At both ends of a battery's cell stack, the current passes from the last cell's pole to a bolted terminal. This conductor bridges the two.

- Datum: pole's centre; y toward the terminal, x across.
- Pole: flat, 16 mm in diameter. A camera must find its centre from above.
- Terminal: M6 bolt at y = 44.85, into a flange nut with a 14.2 mm smooth flange. The flange is level with the pole's top.
- A tinned copper bar lies on top. The bolt is tightened to 6 Nm, and the contact has to stay good for years.
- 160 A continuously.
- Plastic guides stand 20.4 mm to either side of the pole.
- An M4 sensing stud is needed at y = 20, 12 mm to the side: left at one end of the stack, right at the other.
- Each battery takes four, so 40,000 a year.

Pole and nut are level, so the tab is flat and needs only one stroke of a compound die. Half-hard 1050 aluminium conducts well and can be laser welded to the pole.

The section is 40 x 2 mm: 160 / 80 = 2.0 A/mm². Across the two sensing holes it is 160 / 64 = 2.5 A/mm². The holes mirror each other, so one tab serves both ends of the stack with the same face up, and the stud is pressed into whichever is needed.

At 6 Nm the bolt pulls with about 6 / (0.2 x 0.006) = 5,000 N. Over the flange's 124 mm² that is 40 MPa, which the half-hard metal bears. The tab runs 8 mm past the bolt's centre, so the whole flange is covered.

Bare aluminium would oxidise under the bar, so the bolted end is brushed and greased just before the bar goes on. The welded end has a 4 mm hole for the camera.

The part in CadQuery (millimetres):

```python
"""End tab. From the last pole, at its origin, to the terminal block; it has a hole for the sense stud at either end of the module."""

import cadquery as cq

SIDES = (-1, 1)
CLEAR = {3: 3.4, 4: 4.5, 5: 5.5, 6: 6.6, 8: 8.4}
CELL_T = 71.7
CELLS = 8
PAD_GAP = 1.5
CELL_PITCH = CELL_T + PAD_GAP
CELL_Y = [(k - (CELLS - 1) / 2) * CELL_PITCH for k in range(CELLS)]
STACK = CELLS * CELL_PITCH - PAD_GAP
INSULATOR_T = 1
PLATE_T = 16
PLATE_Y = STACK / 2 + INSULATOR_T + PLATE_T / 2
LINK_W = 40
LINK_T = 2
LINK_END = 14
TAB_REACH = PLATE_Y - CELL_Y[-1]
SENSE_STUD = (-12, 20)  # from the pole's centre


tab = (
    cq.Workplane("XY", origin=(0, -LINK_END, 0))
    .box(LINK_W, LINK_END + TAB_REACH + PLATE_T / 2, LINK_T, centered=(True, False, False))
    .edges("|Z")
    .fillet(3)
    .faces(">Z")
    .workplane(origin=(0, 0, 0))
    .pushPoints([(0, 0)] + [(side * SENSE_STUD[0], SENSE_STUD[1]) for side in SIDES])
    .hole(4)
    .faces(">Z")
    .workplane(origin=(0, TAB_REACH, 0))
    .hole(CLEAR[6])
)

result = tab
```
